Two of these supports, one in front and one behind, hold the covers of a robotic upper arm away from the elbow servo; ten are needed a year, for indoor use. Heights count from the elbow's axis and distances outward from the arm's vertical centre line: a sheet bracket offers a flat face at 22.6 mm that ends at a height of 44 mm, with two holes for M3 screws at 38 mm, 6.3 mm to each side, while the cover rests at 38 mm out, between heights of about 70 and 96 mm, and is held by two M2 screws at 82 mm, 5 mm to each side. Someone may push the cover's rim inward, at a height of 127 mm, with 20 N.

The push at the rim acts 83 mm above the bracket's edge, and that decides the section: 20 × 83 = 1,660 N mm. A foot 24 mm wide and 5.5 mm thick has a section modulus of 121 mm³, so the stress is 14 MPa. PLA carries that if the bending runs along the layers, so the piece is printed lying on its side, with its whole outline in every layer.

From the foot the arm slants out to a flat head at 38 mm, 26 mm high, which keeps the cover from rocking. At the M2 screws the head is about 8 mm thick and takes threaded brass inserts, since the cover comes off for service. Two plain 3.4 mm holes in the foot take the M3 screws.

The outline is one straight extrusion, so the same piece serves front and rear, turned round.

CAD program (FreeCAD, mm):

```python
"""Shell arm. Carries an upper arm shell from a side bracket of the elbow servo. 20 N on the shell's rim put 14 MPa in its neck."""

import FreeCAD as App
import Part
from FreeCAD import Vector

BOTH = (-1, 1)
X = Vector(1, 0, 0)
CLEAR = {1.6: 1.8, 2: 2.4, 2.5: 2.9, 3: 3.4, 4: 4.5, 6: 6.6}  # ISO 273
INSERT = {2: 3, 2.5: 4, 3: 4, 4: 6}  # lengths of the brass heat-set inserts
SIDE_WEB, ARM_FOOT, ARM_SCREW_Y, ARM_HEAD = 22.6, 38, 6.3, (38, 82)
ARM_THICK, ARM_PAD = 5.5, (70, 96)  # a shell arm's foot, and the heights between which the shell lies on its head
SHELL_PAIR = 5


def about(half):
    return -half, half


def bore(start, along, d, deep):
    return Part.makeCylinder(d / 2, deep, start, along)


def side_cut(points, ys):
    """An outline in X and Z, extruded over ys."""
    outline = [Vector(x, ys[0], z) for x, z in points]
    face = Part.Face(Part.makePolygon(outline + outline[:1]))
    return face.extrude(Vector(0, ys[1] - ys[0], 0))


x, face, (low, high) = ARM_HEAD[0], SIDE_WEB + ARM_THICK, ARM_PAD
part = side_cut([(SIDE_WEB, 30), (face, 30), (face, 50), (x, low), (x, high), (x - 6, high), (x - 10, low), (SIDE_WEB, 56)], about(12))

holes = []
for side in BOTH:
    holes.append(bore(Vector(SIDE_WEB, side * ARM_SCREW_Y, ARM_FOOT), X, CLEAR[3], ARM_THICK))

# seats for inserts
d, deep = 2, 10
for s in BOTH:
    start = Vector(ARM_HEAD[0], s * SHELL_PAIR, ARM_HEAD[1])
    holes.append(bore(start + X * 0.3, -X, d + 1, INSERT[d] + 0.3))
    holes.append(bore(start, -X, d + 0.3, deep))

for hole in holes:
    part = part.cut(hole)

result = part.removeSplitter()
Part.show(result)
```
